- Closes the roof and back of a moving print head, with a narrow return at one side.
- Datum: centre of the front plate's outer face; x back, y across, z up.
- Front plate: 147 x 127 x 8 mm, with M3 threads in its top edge at x 4, y ±54.
- A separate panel closes the floor and sides; its -y side ends at x 117.7 and reaches up to z 65.
- An arm, 12 wide and 40 high, enters from behind at y 64, z 18. A 15 x 7 mm ribbon of lines lies above it from z 41.
- A cable clamp inside the back needs two M3 screws at y 2, z -15 and 10.
- A lamp's fan blows upward between x 20 and 60, y -38 and 22. A fan in the side needs a free way through the back.
- Behind x 152 other parts move.
- Yearly: 200.

Every gram here is lifted at each stroke, so I use 1.5 mm aluminium: laser-cut, two bends, anodised. Back, roof and a 27 mm side strip are one sheet. The strip starts at x 118, where the side panel stops, and stiffens the back's free edge. The shell ends at x 145, 7 mm short of the moving parts behind.

The arm and ribbon pass through a cut-out from y 50 to the edge and z -6 to 53. Because it is open at the side, the shell comes off toward -y without unplugging a line, once the roof screws are out and the cable clamp is unscrewed. It must first be lifted 2 mm, as the side panel's -y edge stands level with the roof; the cut-out leaves 4 mm under the arm for this.

Seven slots, 44 x 4 mm, sit over the lamp's fins to let hot air straight out. Four slots of 100 x 4 mm in the back serve the side fan. Two 3.4 mm holes in the roof and two in the back match the screws.

CAD program (OpenSCAD, mm):

```openscad
// Head shell.

$fn = 96;
eps = 0.01;

CLEAR_3 = 3.4;  // ISO 273, medium
LIGHT_SHEET = 1.5;
VENT_W = 4;
HEAD_L = 145;
HEAD_W = 150;
HEAD_H = 130;
HEAD_PLATE_T = 8;
HEAD_STRIP = 27;
NOZZLE_Y = -8;
LAMP_VENT_X = 40;
LAMP_VENT_L = 44;
LAMP_VENTS = [for (k = [-3:3]) NOZZLE_Y + 8 * k];
HEAD_TOP_SCREWS = [-54, 54];
HEAD_BACK_SCREWS = [[2, -15], [2, 10]];
HEAD_VENTS = [for (k = [0:3]) -62 + 16 * k];
HEAD_VENT_L = 100;
HEAD_WAY = [50, [-6, 53]];

t = LIGHT_SHEET;
a = HEAD_W / 2;
b = HEAD_H / 2;

// A box between two values on each axis.
module block(x, y, z) {
    translate([x[0], y[0], z[0]])
        cube([x[1] - x[0], y[1] - y[0], z[1] - z[0]]);
}

// Points of a quarter bend, from +x to +y.
function bend(r) = [for (i = [0:$fn / 4])
    [-2 * t + r * cos(360 * i / $fn), -2 * t + r * sin(360 * i / $fn)]];

// Section of sheet bent at right angles: outer corner at the origin, legs along -x and -y.
module fold(x, y) {
    inner = bend(t);
    polygon(concat(
        [[0, -y]],
        bend(2 * t),
        [[-x, 0], [-x, -t]],
        [for (i = [len(inner) - 1:-1:0]) inner[i]],
        [[-t, -y]]
    ));
}

// Round-ended slot along x.
module slot(length, width) {
    hull()
        for (s = [-1, 1])
            translate([s * (length - width) / 2, 0])
                circle(d = width);
}

// Cutter through the sheet below z = 0.
module through() {
    translate([0, 0, -t - eps])
        linear_extrude(t + 2 * eps)
            children();
}

// The back face, with x along Y and y along Z.
module on_back() {
    translate([HEAD_L, 0, 0])
        rotate([90, 0, 90])
            children();
}

difference() {
    union() {
        // back and top
        translate([HEAD_L, a, b])
            rotate([90, 0, 0])
                linear_extrude(HEAD_W - 2 * t)
                    fold(HEAD_L, HEAD_H);

        // side strip
        translate([HEAD_L, -a, -b])
            linear_extrude(HEAD_H - 2 * t)
                mirror([0, 1])
                    fold(HEAD_STRIP, a);
        block([HEAD_L - HEAD_STRIP, HEAD_L - 3 * t], [-a, t - a], [-b, b]);
    }

    on_back() through() {
        for (y = HEAD_VENTS)
            translate([y, 0])
                rotate(90)
                    slot(HEAD_VENT_L, VENT_W);
        for (p = HEAD_BACK_SCREWS)
            translate(p)
                circle(d = CLEAR_3);
    }

    translate([0, 0, b]) through() {
        for (y = HEAD_TOP_SCREWS)
            translate([HEAD_PLATE_T / 2, y])
                circle(d = CLEAR_3);
        // the upper lamp's air leaves here
        for (y = LAMP_VENTS)
            translate([LAMP_VENT_X, y])
                slot(LAMP_VENT_L, VENT_W);
    }

    // way for arm, tubes and cables
    block([HEAD_L - t - eps, HEAD_L + eps], [HEAD_WAY[0], a + eps], HEAD_WAY[1]);
}
```
